Crystals and test fixtures are plugged into a socket about 100 times a day. This part is its insulating body, which guides the pins and protects two spring contacts. Positions are from the socket's middle.

- Behind it lies a circuit board of 47 x 29 mm. Two M3 countersunk screws, 36 mm apart on the middle line, pass through both.
- The contacts stand on the board at x = -5.5 and 5.5, y = -5.5. Each is 7.5 mm wide along x and 12 mm high. Across y it measures 4.9 mm at root and lips; the lips open to 7.1 mm with the thickest pin.
- The body goes on over the contacts from the front.
- Pins are 0.43 to 1.02 mm thick at x = ±2.44, or 1.27 mm at x = ±6.17.
- Solder joints up to 2 mm high lie within 7 x 6 mm around (0, -1.5).
- Pushes reach 20 N, and users lever fixtures sideways.
- It is wiped with alcohol. 500 a year.

I mill the block from black acetal: it insulates, lets pins slide and stands alcohol. At 500 a year a mould would be slow to pay back.

It matches the board's 47 x 29 mm and is 12 mm thick, so the contacts' lips end at its face. Each contact gets its own mouth of 8 x 7.5 mm, with a 3 mm web between. The inner side of a mouth lies 0.43 mm from a 1.02 mm pin at the narrow spacing, so it guides the pin. Across y, the lips open to 7.1 mm and have 0.2 mm left each side; if a fixture is levered, the mouth stops them before they bend far.

Behind the mouths, one pocket of 23 x 5.6 mm lets the 4.9 mm lips pass as the block goes on. A recess 2.5 mm deep clears the solder joints. Inside corners have 1.6 mm radius, which a 3 mm cutter can make. The screw heads sink into 90 degree countersinks.

The part in CadQuery (millimetres):

```python
"""Socket block."""

import cadquery as cq

M3_CLEAR = 3.4
BLOCK_W, BLOCK_H, BLOCK_T, BLOCK_R, BLOCK_SCREWS, SINK_D = 47, 29, 12, 1, 36, 6.72
CLIP_PITCH = 11
CLIP_DROP = 5.5
CLIPS = [(side * CLIP_PITCH / 2, -CLIP_DROP) for side in (-1, 1)]
MOUTH = (8, 7.5)  # its sides guide the pins; its roof and floor stop the lips of a clip that is levered
MOUTH_DEPTH, POCKET, POCKET_DEPTH, POCKET_R = 4.5, (23, 5.6), 8.1, 1.6
RECESS = (8, 7)
RECESS_DROP = 1.5
RECESS_DEPTH = 2.5

block = (
    cq.Workplane("XY")
    .box(BLOCK_W, BLOCK_H, BLOCK_T, centered=(True, True, False))
    .edges("|Z")
    .fillet(BLOCK_R)
)
mouths = (
    cq.Workplane("XY", origin=(0, 0, BLOCK_T - MOUTH_DEPTH))
    .pushPoints(CLIPS)
    .box(*MOUTH, MOUTH_DEPTH, centered=(True, True, False))
    .edges("|Z")
    .fillet(POCKET_R)
)
block = block.cut(mouths)
for y, size, depth in ((-CLIP_DROP, POCKET, POCKET_DEPTH), (-RECESS_DROP, RECESS, RECESS_DEPTH)):
    pocket = (
        cq.Workplane("XY", origin=(0, y, 0))
        .box(*size, depth, centered=(True, True, False))
        .edges("|Z")
        .fillet(POCKET_R)
    )
    block = block.cut(pocket)

result = (
    block.faces(">Z")
    .workplane(origin=(0, 0, BLOCK_T))
    .rarray(BLOCK_SCREWS, 1, 2, 1)
    .cskHole(M3_CLEAR, SINK_D, 90)
)
```
